Two 6203 ball bearings sit one above the other in a 40 mm bore and carry the belt pulley of a drill press. Another part already holds their inner rings 4 mm apart. I need the part that does the same for the outer rings.

The pair is pushed into the bore as one unit, by the upper bearing's outer ring, down to a circlip; a second circlip then closes the top. That push must reach the lower outer ring without passing through the balls. In service the part stands still and carries next to nothing. The bearings' shields begin at 34 mm diameter, 0.3 mm below the rings' faces, and mustn't be touched. We build 5,000 machines a year, one of these in each, and the price of the part should hardly show.

Only the height is critical: 4 mm, the same as between the inner rings. If this ring were missing, pushing on the upper outer ring would load the balls sideways all the way in.

The rest follows from staying out of the way. The inside is 35 mm, so the ring, when centred, clears the shields at 34 mm by 0.5 mm all round. The outside is 39 mm, which leaves 0.5 mm all round in the 40 mm bore, so it can't jam on the way in. If the ring lies against one side of the bore, its inner edge just reaches the rim of the shields, but they lie 0.3 mm deeper and stay untouched. That gives a wall of about 2 mm. Its outer edge can lie over the rounded corners of the outer rings, which take 0.6 to 1 mm, but even then about 1 mm of the wall stands on their flat faces, enough for the push.

The load is a short push at assembly, so plastic is enough. Acetal is stiff and holds its size, and 5,000 a year pays for a simple mould. Both walls lean by 0.05 mm over the height to let the ring out of it.

The model, in build123d:

```python
"""Outer spacer. Between the outer rings, so that both bearings go into the head with no load on their balls"""

from build123d import *

Z = Vector(0, 0, 1)
SPACER_H = 4
OUTER_SPACER = (35, 39)


def outline(plane, *corners):
    """A polygon; a corner's third number rounds it."""
    with BuildSketch(plane) as sketch:
        with BuildLine():
            Polyline(*[c[:2] for c in corners], close=True)
        make_face()
        for u, v, radius in (c for c in corners if len(c) == 3 and c[2]):
            fillet(sketch.vertices().sort_by_distance((u, v, 0))[0], radius)
    return sketch.sketch


def turned(*profile, at=(0, 0, 0), way=Z, mode=Mode.ADD):
    """Revolves (radius, height) corners about an axis."""
    frame = Plane(at, z_dir=way)
    revolve(outline(Plane(at, x_dir=frame.x_dir, z_dir=-frame.y_dir), *profile), Axis(at, way), mode=mode)


def spacer(inside, outside):
    with BuildPart() as piece:
        turned((inside / 2 + 0.05, 0), (outside / 2, 0), (outside / 2 - 0.05, SPACER_H), (inside / 2, SPACER_H))
    return piece.part


result = spacer(*OUTER_SPACER)
```
